Each string of our lap steel guitar is threaded from the back of the wooden body and stopped there by its ball end. Please design the small insert that holds the ball; six a guitar, 18,000 a year.

The ball is a short cylinder, 4 mm across and 3 mm wide, lying on its side. The string through it is 0.38 to 0.91 mm thick and pulls up to 125 N toward the face. The insert sits in a 7.5 mm hole, 9.5 mm deep from the back, which continues as a 3 mm string hole on the same axis. Nothing may stand out of the back.

Players change strings by feel, so the free end must find its way through. The insert must stay put when no string holds it.

The string pulls the insert against the floor of its hole, so the wood there carries the load: 125 N on about 29 mm² is some 4 MPa. The press fit only has to keep it in place between strings. A knurled seat 0.1 mm over the hole does that.

It is 9 mm long, which leaves it 0.5 mm below the back. The 5.2 mm bore admits the ball lying on its side, whose diagonal is 5 mm. The eye is 2 mm, wide for the string but too small for the ball.

Between them lies a 118 degree cone, the shape an ordinary drill leaves, and it steers a new string to the eye. About 2 mm of metal remains round the eye under the ball. Free-cutting brass lets one chucking turn, drill and knurl it; nickel plating protects it from sweat.

The model, in OpenSCAD:

```openscad
// Ferrule.

$fn = 96;
eps = 0.01;

GRIP = 0.1;  // interference of a seat in wood; its knurl stands some 0.3 more across and is drawn plain
FERRULE_SEAT = 7.5;
FERRULE_L = 9;
FERRULE_BORE = 5.2;
FERRULE_EYE = 2;
FERRULE_CHAMFER = 0.4;
FUNNEL_Z = 7.4;  // apex of the cone that leads a new string to the eye
FUNNEL_ANGLE = 118;
FUNNEL_SLOPE = 1 / tan(FUNNEL_ANGLE / 2);

bore = FERRULE_BORE / 2;

module funnel() {
    rotate_extrude()
        polygon([
            [0, -eps],
            [bore, -eps],
            [bore, FUNNEL_Z - FUNNEL_SLOPE * bore],
            [0, FUNNEL_Z]
        ]);
}

module ferrule() {
    r = (FERRULE_SEAT + GRIP) / 2;  // knurled
    difference() {
        rotate_extrude()
            polygon([
                [0, 0],
                [r, 0],
                [r, FERRULE_L - FERRULE_CHAMFER],
                [r - FERRULE_CHAMFER, FERRULE_L],
                [0, FERRULE_L]
            ]);
        funnel();
        translate([0, 0, -eps])
            cylinder(d = FERRULE_EYE, h = FERRULE_L + 2 * eps);
    }
}

ferrule();
```
